Four of these in a row form the barrel of an elastic band shooter on a classroom robot, so 8,000 a year are needed. Pupils also use them as plain building bars.

The row fills the space between two cubes whose facing sides are 231.4 mm apart, with 0.2 mm between all clipped faces. Take x = 0 at the block's rear face, on the barrel's line, z up. At the rear it plugs into a slot made for the kit's tab: 14.4 mm square, 2.5 high, neck 11.6, with a 5.6 mm button. At the front it receives that same tab. Blocks are joined by sliding them sideways, along y, and must line up.

The stretched band runs above the barrel, from the muzzle back to a hook. It presses the row together with about 7 N and bends it upwards, with 0.6 N m at the rear block. A camera sits above the rear end; keep below z = 12.5.

Four blocks and five gaps of 0.2 mm fill 231.4 mm when each block is 57.6 mm long. I make them in ABS by injection moulding, which holds that length closely and forms the clip's spring in the same piece.

The body is a bar 16.4 mm wide and 18 high, cored from below by two pockets that leave sides, a top and a web in the middle of 2.2 mm, and a rear wall of 1.8 mm. This channel has a second moment of area of about 3,400 mm⁴, so 600 N mm gives 600 x 11 / 3,400 = 2 MPa. ABS bears some 40 MPa, so strength is ample. With a modulus of 2,200 MPa the bars bow upwards by about 600 x 231² / (3 x 2,200 x 3,400) = 1.4 mm at the muzzle. The clips can add to that. Where the load crushes the ribs under a tab's head, the joint tips on its seat's upper edge, 14.5 mm above the lower flank, until the play of 0.05 mm is used up. The five joints lie 231, 174, 116, 58 and 0 mm from the muzzle, so together they add at most 579 x 0.05 / 14.5 = 2.0 mm. Even 3.4 mm is little for a band shooter, and the open underside doesn't matter.

A collar in the middle and half a collar at each end bring the height to z = 11.6. There the sides are 4.4 mm thick and the top 4.8 mm, so the collars set the cooling time and may show shallow sink marks. The tab is at the rear. The front slot has a single mouth at the side and a stop, so that blocks line up. Its floor is the pocket's end wall, with a leaf 1.3 mm thick that a slide frees through the slot's neck.

The model, in build123d:

```python
"""Barrel block. Barrel block: a bar with a collar in the middle and half a collar at each end, a tab behind and a slot in front."""

import math
from build123d import *

DRAFT = 0.6
WALL = 2.2
GAP = 0.2  # between the faces of two clipped pieces; their seats close it
TAB, TAB_NECK, TAB_HIGH, TAB_LAND, TAB_BEVEL = 14.4, 11.6, 2.5, 0.9, 0.25
FLANK_ANGLE = 20  # from the face: so flat that a load doesn't wedge the lips apart
CLIP_PLAY, FLANK_PLAY = 0.1, 0.05  # a side; under the head, where the crush ribs take it up
SEAT = 16
CRUSH_TIGHT, CRUSH_TIP = 0.05, (0.1, 1)  # into the slot's flank; across and along the crest
BUTTON_D, BUTTON_TOP_D, BUTTON_HIGH, CATCH_D = 5.6, 5.1, 0.5, 5.6  # the button stands 0.4 deep in its hole
TRACK_DEEP = 0.5
RAMP_FROM = 3.2
LEAF_WIDE, SLIT = TAB_NECK + 2 * CLIP_PLAY, (TAB - TAB_NECK) / 2 - TAB_BEVEL
LEAF_THICK = 1.6
CROSS_WIDE, CROSS_THICK, CROSS_TIP, TOOTH_FROM = 9, 1.3, 2.2, 0.8
BLOCK_LONG = 57.6
COLLAR_LONG = 18
BAR_WIDE, BAR_HIGH, PAD_WIDE, PAD_HIGH, PLATE_WIDE, PLATE_UNDER, PLATE_TOP = 16.4, 18, 20.8, 15, 18.6, 9.4, 11.6


def lean(height, angle=DRAFT):
    """How far a drafted wall leans over that height."""
    return height * math.tan(math.radians(angle))


def flank(x):
    """The height of the tab's flank at x from its middle."""
    return TAB_HIGH - TAB_LAND - lean(TAB / 2 - x, FLANK_ANGLE)


def dovetail(play=0.0, lift=0.0, sink=0.0, root=0.6):
    """The clip's section: a neck that flares to a bevelled head. A slot has play at its sides and floor and lift under the head, and its floor may be sunk."""
    neck, head, top = TAB_NECK / 2 + play, TAB / 2 + play, TAB_HIGH + play + sink
    half = [(neck, -root), (neck, flank(neck) - lift), (head, flank(head) - lift), (head, top - TAB_BEVEL), (head - TAB_BEVEL, top)]
    return [*half, *[(-x, z) for x, z in half[::-1]]]


def rail(stations, root=0.6):
    """A dovetail along y through (y,) or (y, play, lift, sink) stations, its head toward +z."""
    return Solid.make_loft([Wire.make_polygon([(x, y, z) for x, z in dovetail(*section, root=root)]) for y, *section in stations], ruled=True)


def seat(x=(-SEAT / 2, SEAT / 2), y=(-SEAT / 2, SEAT / 2)):
    """What a clip's face at z = 0 bears on."""
    return Solid.make_box(x[1] - x[0], y[1] - y[0], 0.4 + GAP / 2, Plane((x[0], y[0], -0.4)))


def button():
    slope = (BUTTON_D - BUTTON_TOP_D) / 2 / BUTTON_HIGH
    return Solid.make_cone(BUTTON_D / 2 + 0.2 * slope, BUTTON_TOP_D / 2, BUTTON_HIGH + 0.2, Plane.XY.offset(TAB_HIGH - 0.2))


def crush_ribs(turns=(0, 180)):
    """A short rib in the middle of each flank, ramped both ways."""
    middle, high = (TAB + TAB_NECK) / 4, FLANK_PLAY + CRUSH_TIGHT
    root = Wire.make_rect(CRUSH_TIP[0] + 4 * high, CRUSH_TIP[1] + 16 * high, Plane.XY.offset(high))
    rib = Solid.make_loft([root, Wire.make_rect(*CRUSH_TIP, Plane.XY.offset(-high))])
    return [rib.moved(Rot(0, 0, turn) * Pos(middle, 0, flank(middle)) * Rot(0, -FLANK_ANGLE, 0)) for turn in turns]


def tab():
    """The male clip on z = 0; its round corners lead it in, either way round."""
    with BuildPart() as clip:
        for plane, mode in ((Plane.XZ, Mode.ADD), (Plane.YZ, Mode.INTERSECT)):
            with BuildSketch(plane):
                Polygon(*dovetail(), align=None)
            extrude(amount=TAB, both=True, mode=mode)
        with BuildSketch():
            RectangleRounded(TAB + 0.1, TAB + 0.1, 1.2)
        extrude(amount=TAB_HIGH + 1, both=True, mode=Mode.INTERSECT)
        add([button(), *crush_ribs(range(0, 360, 90)), seat()])
    return clip.part


def slot_through(stations):
    """What the female clip takes out of a face at z = 0 that looks toward +z. It runs along y through (y, floor sunk, walls drafted) stations."""
    cut = rail([(y, CLIP_PLAY + draft, FLANK_PLAY + draft, sink) for y, sink, draft in stations], root=2)
    return cut.moved(Location((0, 0, GAP), (0, 180, 0)))


STOP, FLOOR_DEEP = -TAB / 2 - CLIP_PLAY, TAB_HIGH + CLIP_PLAY - GAP
SUNK_FLOOR = FLOOR_DEEP + TRACK_DEEP
CROSS_BACK = SUNK_FLOOR + CROSS_THICK


def slot(start, end):
    return slot_through([(start, 0, 0), (end, 0, 0)])


def slits(start, end, tip, wide=LEAF_WIDE, deep=LEAF_THICK):
    """What cuts a leaf free in a slot's floor, from y = start to its tip."""
    with BuildPart() as cut:
        with BuildSketch(Plane.XY.offset(-FLOOR_DEEP)):
            with Locations((0, start)):
                Rectangle(wide + 2 * SLIT, end - start, align=(Align.CENTER, Align.MIN))
                Rectangle(wide, tip - start, align=(Align.CENTER, Align.MIN), mode=Mode.SUBTRACT)
        extrude(amount=-deep)
    return cut.part


def catch_hole(deep):
    """The hole in a slot's floor that the button clicks into."""
    return Solid.make_cylinder(CATCH_D / 2, deep + 0.5, Plane.XY.offset(-FLOOR_DEEP - deep))


def cross_slot(start, end, side):
    """A slot whose leaf lies across it, with its tip toward that side of x. The button's hole lies between two ramped teeth."""
    with BuildPart() as cut:
        with BuildSketch(Plane.XY.offset(-FLOOR_DEEP)):
            with Locations((0, start)):
                Rectangle(LEAF_WIDE, end - start, align=(Align.CENTER, Align.MIN))
        extrude(amount=-TRACK_DEEP)
        with BuildSketch(Plane.YZ.offset(side * TOOTH_FROM)):
            Polygon((-CROSS_WIDE / 2, -SUNK_FLOOR), (CROSS_WIDE / 2, -SUNK_FLOOR), (RAMP_FROM, -FLOOR_DEEP), (-RAMP_FROM, -FLOOR_DEEP), align=None)
        extrude(amount=CROSS_TIP - TOOTH_FROM, dir=(side, 0, 0), mode=Mode.SUBTRACT)
        add([slot(start, end), catch_hole(TRACK_DEEP)])
        add(slits(-LEAF_WIDE / 2, CROSS_TIP + SLIT, CROSS_TIP, CROSS_WIDE, CROSS_BACK - FLOOR_DEEP), rotation=(0, 0, -90 * side))
    return cut.part


def facing(origin, out, along):
    """The place of a clip on a face: out of the face, and along its slot or its pull."""
    return Plane(origin, x_dir=Vector(along).cross(Vector(out)), z_dir=out).location


BLOCK_SLOT = facing((BLOCK_LONG, 0, 0), (1, 0, 0), (0, -1, 0))


def block_room():
    """Two pockets core the block from below."""
    with BuildPart() as room:
        with BuildSketch(Plane.XY.offset(-PLATE_TOP)):
            for start, end in ((1.8, (BLOCK_LONG - WALL) / 2), ((BLOCK_LONG + WALL) / 2, BLOCK_LONG - CROSS_BACK + lean(PLATE_TOP + TAB / 2))):
                with Locations((start, 0)):
                    RectangleRounded(end - start, BAR_WIDE - 2 * WALL, 0.4, align=(Align.MIN, Align.CENTER))
        extrude(amount=PLATE_TOP + BAR_HIGH / 2 - WALL, taper=DRAFT)
    return room.part


collars = [(0, COLLAR_LONG / 2), ((BLOCK_LONG - COLLAR_LONG) / 2, COLLAR_LONG), (BLOCK_LONG - COLLAR_LONG / 2, COLLAR_LONG / 2)]
left = (Align.MIN, Align.CENTER)
with BuildPart() as block:
    with BuildSketch(Plane.XZ):
        Rectangle(BLOCK_LONG, BAR_HIGH, align=left)
        for start, long in collars:
            with Locations((start, 0)):
                Rectangle(long, 2 * PLATE_UNDER + 1, align=left)
    extrude(amount=BAR_WIDE / 2, both=True, taper=DRAFT)
    for start, long in collars:
        with BuildSketch(Plane.XZ):
            with Locations((start, 0)):
                Rectangle(long, PAD_HIGH, align=left)
        extrude(amount=PAD_WIDE / 2, both=True, taper=DRAFT)
        for side in (1, -1):
            with BuildSketch(Plane.XZ) as plate:
                with Locations((start, side * (PLATE_TOP + PLATE_UNDER) / 2)):
                    Rectangle(long, PLATE_TOP - PLATE_UNDER, align=left)
                chamfer(plate.vertices().filter_by(lambda v: abs(v.Y) > PLATE_TOP - 0.01 and 1 < v.X < BLOCK_LONG - 1), 1.2)
            extrude(amount=PLATE_WIDE / 2, both=True, taper=DRAFT)
    for wide in (PAD_WIDE, PLATE_WIDE):
        fillet(block.edges().filter_by(Axis.X).filter_by(lambda e: math.isclose(abs(e.center().Y), wide / 2, abs_tol=0.01)), 0.6)
    with BuildSketch(Plane.XZ.offset(BAR_WIDE / 2)):  # the pad stops short of the slot's mouth
        with Locations((BLOCK_LONG, 0)):
            Rectangle(2 * TAB_HIGH + 1, PAD_HIGH + 1)
    extrude(amount=PAD_WIDE, mode=Mode.SUBTRACT)
    add(tab().moved(facing((0, 0, 0), (-1, 0, 0), (0, 1, 0))))
    add(seat().moved(BLOCK_SLOT))
    add([cross_slot(STOP, PAD_WIDE, -1).moved(BLOCK_SLOT), block_room()], mode=Mode.SUBTRACT)

result = block.part
```
